- It carries the heavy cables behind one of four stacked furnace heaters. 80 a year.
- Datum: the heater's middle, and the top of two support rails. These are 20 mm high, and their facing edges are 1,730 mm apart.
- Cables of 35 mm² run along it to heater terminals 480 and 720 mm either side of the middle. They are tied down between each pair, at 600 mm.
- Bundles for this heater and those above climb past its rear edge at 120 and 360 mm either side of the middle, and are held there too.
- Allow 10 kg of cable, spread along the length.
- Cooling air rises through the cabinet to fans in the roof and must get past.
- It may be up to 180 mm wide, and mustn't stand above the rails.

The cables are tied down 600 mm from the middle, and a pitch of 120 mm puts a rung there. Each rung is 20 mm wide, and the tie goes round it through the windows on either side.

The 14 windows, 100 × 150 mm, open two thirds of the surface to the rising air. They leave only a 15 mm strip along each edge, so the strength has to come from the folds. Both sides are turned down by 20 mm, which is also the rails' height, so the ends meet the rails over their full depth for welding.

With 100 N spread over 1.73 m, the moment is 22 N·m. Through a window the two folded edges have about 390 mm³, which gives 56 N/mm². Flat strips without the folds would have 20 mm³ and see over 1,000 N/mm²: they would give way.

The ladder is 2 mm DC01 sheet, laser cut, folded twice, welded between the rails and painted with the frame.

The part in build123d (millimetres):

```python
"""Cable ladder."""

from build123d import *

BOX = 40
SHEET = 2
BAY = 915  # a cabinet door's opening
HEATER_BAY = 2 * BAY + BOX
HEATER_RAIL_W = 100
HEATER_RAIL_H = 20
HEATER_RAIL_LAP = 30
TRAY_L = HEATER_BAY + 2 * (HEATER_RAIL_LAP - HEATER_RAIL_W)
TRAY_W = 180
RUNG_PITCH = 120
RUNG_W = 20
CUT = Mode.SUBTRACT


def both(half):
    return (-half, half)


def pads(w, h, zs, spots=((0, 0),), r=0, mode=Mode.ADD):
    """Rectangles about spots, extruded along z."""
    with BuildSketch(Plane.XY.offset(zs[0])) as outline:
        with Locations(*spots):
            RectangleRounded(w, h, r) if r else Rectangle(w, h)
    extrude(outline.sketch, zs[1] - zs[0], mode=mode)


def windows(w, h, zs, spots=((0, 0),), r=0):
    pads(w, h, zs, spots, r, CUT)


def folded(line, t, plane, span, inside=None):
    """Sheet whose one face follows line on plane, the metal to its left, bent at an inside radius of one thickness unless given."""
    inside = inside or t
    points = [Vector(p) for p in line]
    lefts = [(b - a).normalized().rotate(Axis.Z, 90) for a, b in zip(points, points[1:])]
    inner = [p + (m + n) * (t / (1 + m.dot(n))) for p, m, n in zip(points, [lefts[0], *lefts], [*lefts, lefts[-1]])]
    heels = [(p, q) if m.cross(n).Z > 0 else (q, p) for p, q, m, n in zip(points[1:], inner[1:], lefts, lefts[1:])]  # outside and inside of each bend
    with BuildSketch(plane.offset(span[0])) as section:
        Polygon(*points, *inner[::-1], align=None)
        for bends, radius in zip(zip(*heels), (inside + t, inside)):
            fillet([v for v in section.vertices() if any((Vector(v) - p).length < 0.01 for p in bends)], radius)
    extrude(section.sketch, span[1] - span[0], dir=plane.z_dir)


half, bays = TRAY_W / 2, int(TRAY_L / RUNG_PITCH / 2)
with BuildPart() as ladder:
    folded([(half, -HEATER_RAIL_H), (half, 0), (-half, 0), (-half, -HEATER_RAIL_H)], SHEET, Plane.YZ, both(TRAY_L / 2))
    windows(RUNG_PITCH - RUNG_W, TRAY_W - 30, (-SHEET, 0), [((k + 0.5) * RUNG_PITCH, 0) for k in range(-bays, bays)], r=5)

result = ladder.part
```
